Needed: the piece that links a humanoid's right shoulder servo to the three bars of its arm. 100 a year.

All positions are from the shoulder axis at the face of the servo's horn; "out" is away from the body.

- Horn: disc of 21 mm, 2.5 mm thick, four M2 threads on a 15 mm circle. Only its outer face and rim are free. The screws must be reachable from outside, with 5 mm washer heads.
- Bars: two rods of 7 mm, 16.3 mm out, 5 mm before and behind the axis, and one strut of 6 mm, 22 mm out in the middle. They hang straight down. The front rod and the strut end 9.5 mm below the axis, the rear rod 13 mm below. Each rod has a 2 mm cross pin, 14 mm long, 3 mm from its end and pointing outward.
- A cover 27.8 mm wide inside slides over the top from outside and is screwed on from front and back, 18 mm out and 1.5 mm below the axis. Its bosses there stand 25 mm apart, and its 2.2 mm tapping screws reach 5 mm into the arm.
- Loads: 2.0 N m from a jammed servo; 100 N sideways at the fist, 113 mm below the axis.

Horn and bars call for different shapes: a round hub of 24.8 mm, and a block 16.5 x 25 mm that runs down to 32.5 mm. They are one piece with a 5 mm blend, sintered in PA12, which needs no mould for 100 a year.

A lip 2 mm deep centres the hub on the horn. The four screws clamp 3 mm of nylon, and tunnels of 5.3 mm lead to them from the outer face. I turn the screws 45 degrees, which keeps the tunnels clear of the cover's screws. A jam puts 2.0 / (4 × 0.0075) = 67 N on each. A fall loads them more: pushed outward, the fist tips the hub over the upper edge of the horn's face, 9.9 mm above the axis, with 100 × (113 + 9.9) = 12,300 N mm, and pulls about 12,300 × 15.2 / (2 × (15.2² + 4.6²)) = 370 N on each of the two farther screws. That is 24.5 MPa under their heads, a little over half of the 45 MPa or so at which PA12 yields.

The sockets are 0.2 mm wider than the bars, for glue, and 19.5 to 23 mm deep. In a fall the moment at their mouth is 100 × 0.0805 = 8.1 N m. If the rods take it all, 50 N each, the shallower socket sees about 50 × (6 × 80.5 + 4 × 19.5) / (7 × 19.5²) = 10.5 MPa, a quarter of what PA12 stands. Holes of 2.2 mm from outside take the pins. The shallowest tunnel-to-socket wall is about 1.5 mm.

The part in CadQuery (millimetres):

```python
"""Right upper arm."""

import cadquery as cq

LEAD_IN = 0.4
HORN_D = 21
HORN_CIRCLE = 15
NYLON_PILOT = 1.7
EAR_T = 3
EAR_WASHER_D = 5
EAR_CLEAR = 2.4  # ISO 273 medium for M2 screws, as printed holes come out small
HUB_D, HUB_LIP, HUB_RIM, HUB_BLEND, HUB_TURN = 24.8, 2, 0.7, 5, 45  # the horn's screws stand diagonally, clear of the cover's
ARM_X, ARM_HALF, ARM_END, ARM_R, ARM_TOP_R = (10, 26.5), 12.5, -32.5, 5, 11.5
HOUSING_SCREW_AT = (18, -1.5)
ROD_D = 7
STRUT_D = 6
GLUE_GAP = 0.2
RODS, STRUT = ((16.3, -5, -9.5), (16.3, 5, -13)), (22, 0, -9.5)
DOWEL_X = 12
DOWEL_FROM_END = 3
DOWEL_HOLE = 2.2
ARM_BARS = [(ROD_D, RODS[0]), (ROD_D, RODS[1]), (STRUT_D, STRUT)]


def side_view(x):
    """The plane at x in which u is y and v is z."""
    return cq.Workplane("YZ", origin=(x, 0, 0))


def make_left_upper_arm():
    (x0, x1), r = ARM_X, HUB_D / 2
    arm = (
        cq.Workplane("XY", origin=((x0 + x1) / 2, 0, 0))
        .rect(x1 - x0, 2 * ARM_HALF)
        .extrude(ARM_END)
        .edges("|Z")
        .fillet(ARM_R)
        .faces("<Z")
        .edges()
        .fillet(0.8)
    )

    # the hub's lower half blends into the arm
    lower = (
        side_view(-HUB_LIP)
        .moveTo(-r, 0)
        .threePointArc((0, -r), (r, 0))
        .close()
        .extrude(HUB_LIP + x0 + ARM_R)
    )
    seam = cq.selectors.BoxSelector(
        (x0 - 1, -ARM_HALF - 1, -r - 1), (x0 + ARM_R - 0.5, ARM_HALF + 1, 1), boundingbox=True
    )
    arm = arm.union(lower).edges(seam).fillet(HUB_BLEND)

    # its upper half is the arm's top, rounded off to lie in the cover
    upper = (
        side_view(-HUB_LIP)
        .moveTo(r, 0)
        .threePointArc((0, r), (-r, 0))
        .close()
        .extrude(HUB_LIP + x1)
    )
    profile = (
        cq.Workplane("XZ")
        .moveTo(-HUB_LIP, ARM_END)
        .lineTo(x1, ARM_END)
        .lineTo(x1, ARM_HALF - ARM_TOP_R)
        .tangentArcPoint((x1 - ARM_TOP_R, ARM_HALF), relative=False)
        .lineTo(-HUB_LIP, ARM_HALF)
        .close()
        .extrude(HUB_D, both=True)
    )
    arm = arm.union(upper).intersect(profile)
    arm = arm.faces("<X").edges().fillet(HUB_RIM)

    horn_r = (HORN_D + 0.4) / 2
    arm = arm.cut(side_view(-HUB_LIP).circle(horn_r).extrude(HUB_LIP))
    arm = arm.cut(
        cq.Workplane(
            obj=cq.Solid.makeCone(
                horn_r + LEAD_IN, horn_r, LEAD_IN, cq.Vector(-HUB_LIP, 0, 0), cq.Vector(1, 0, 0)
            )
        )
    )

    # reached from outside, under the cover
    for x, d, depth in ((0, EAR_CLEAR, EAR_T), (EAR_T, EAR_WASHER_D + 0.3, x1)):
        arm = arm.cut(
            side_view(x).polarArray(HORN_CIRCLE / 2, HUB_TURN, 360, 4).circle(d / 2).extrude(depth)
        )

    for s in (1, -1):
        arm = arm.cut(
            cq.Workplane("XZ", origin=(HOUSING_SCREW_AT[0], s * ARM_HALF, HOUSING_SCREW_AT[1]))
            .circle(NYLON_PILOT / 2)
            .extrude(s * 5.5)
        )
    for d, (x, y, top) in ARM_BARS:
        arm = arm.cut(
            cq.Workplane("XY", origin=(x, y, ARM_END))
            .circle((d + GLUE_GAP) / 2)
            .extrude(top - ARM_END)
        )
    for _, y, top in RODS:
        arm = arm.cut(
            side_view(DOWEL_X)
            .center(y, top - DOWEL_FROM_END)
            .circle(DOWEL_HOLE / 2)
            .extrude(x1 - DOWEL_X)
        )
    return arm


piece = make_left_upper_arm()

result = piece.mirror("YZ")
```
